On top of a crop-spraying drone a slim mast carries the satellite antenna. This part holds the mast upright on the hub's top plate. Measure from the mast's axis at the plate's upper face, with y toward the rear.

- Mast: round tube, 6 mm outside, vertical where it meets this part, put in from above and never removed.
- Plate: 2 mm thick, with M3 nuts fixed under it at x = ±9, y = 0. Access is from above only.
- A cover's edge runs 15 mm behind the axis. A cable grommet 12.4 mm across is centred at x = -18, y = 8.
- Load: about 3 N downward in a hard landing, acting 18 mm ahead of the axis.
- Rain, dew and spray reach it.
- 300 a year.

A round flange with a socket on it is a plain lathe job, so I turn it from 6061-T6 bar, drill its two holes in a jig and anodise it.

The load is tiny: 3 N × 18 mm is 0.05 N m. Room and bonding set the sizes. The flange is 26 mm across, which clears the grommet's rim by about half a millimetre, and 3 mm thick. The boss is 11 mm across, so an M3 button head at 9 mm from the axis still passes it.

The tube is bonded into a 6.1 mm bore, 9 mm deep, one and a half times its diameter. A small cone at the mouth leads it in and holds a fillet of glue. The bore stops 1 mm above the plate on a ledge that sets the mast's height. A 4 mm hole runs on through the ledge.

CAD program (CadQuery, mm):

```python
"""Mast foot."""

import cadquery as cq

M3_CLEAR = 3.4
MAST_SCREW = 9
MAST_SEAT = 1
FOOT_OUT = [(13, 0), (13, 2.5), (12.5, 3), (5.5, 3), (5.5, 9), (4.5, 10)]
FOOT_IN = [(2, 0), (2, MAST_SEAT), (3.05, MAST_SEAT), (3.05, 9.6), (3.45, 10)]

result = (
    cq.Workplane("XZ")
    .polyline([*FOOT_OUT, *FOOT_IN[::-1]])
    .close()
    .revolve(360, (0, 0), (0, 1))
    .faces("<Z")
    .workplane(origin=(0, 0, 0))
    .pushPoints([(-MAST_SCREW, 0), (MAST_SCREW, 0)])
    .hole(M3_CLEAR)
)
```
